A hand crank crosses a round jack tube and needs a bearing in the wall on each side. Distances are from the tube's axis, along the crank.

- Tube: 46.8 mm bore, 50.8 mm outside. Each wall has an 18.2 mm square window with 3 mm corner radii.
- Crank: 12 mm steel rod, turned slowly by hand, with up to 0.8 kN sideways on one bearing.
- A cross pin in the crank ends 20.4 mm out and a gear's back 20.5 mm out. The pin pushes outward on the bearing, which must not leave the tube or turn.
- It is fitted from inside, through the tube's open end.
- Owners seldom oil it; rain reaches the outside.
- Two per jack, 200,000 a year.

With seldom any oiling, the bearing should carry its own oil, so I use porous sintered steel, blackened and soaked. Pressing also gives the square shape directly.

An 18 mm square body fits the window with 0.1 mm a side and cannot turn. It runs from 20.6 to 26.5 mm, just clear of the pin and gear inside and 1.1 mm proud of the tube. At 0.8 kN the pressure is 800 / (12 × 5.9) = 11 MPa, acceptable at hand speed. The bore is 12.2 mm.

A 2 mm flange inside the tube stops the bush leaving. It is 24 mm long, so it overlaps the window by 2.9 mm at each end along the tube. Across the tube it is only 12 mm wide, because a wider one would foul the curved bore: at 6 mm off centre the bore stands 22.6 mm out, exactly the flange's outer face.

CAD program (OpenSCAD, mm):

```openscad
// Bush.

$fn = 96;

bush_w = 18;
bush_r = 3;
bush_bore = 12.2;
bush_in = 20.6;
bush_out = 26.5;

bush_flange_l = 24;
bush_flange_w = 12;
bush_flange_t = 2;
bush_flange_r = 1;

eps = 0.01;

module rounded_rect(l, w, r) {
    offset(r = r)
        square([l - 2 * r, w - 2 * r], center = true);
}

module flange() {
    linear_extrude(height = bush_flange_t)
        rounded_rect(bush_flange_l, bush_flange_w, bush_flange_r);
}

module bush() {
    height = bush_out - bush_in;

    translate([0, 0, bush_in])
        difference() {
            union() {
                linear_extrude(height = height)
                    rounded_rect(bush_w, bush_w, bush_r);
                flange();
            }
            translate([0, 0, -eps])
                cylinder(d = bush_bore, h = height + 2 * eps);
        }
}

bush();
```
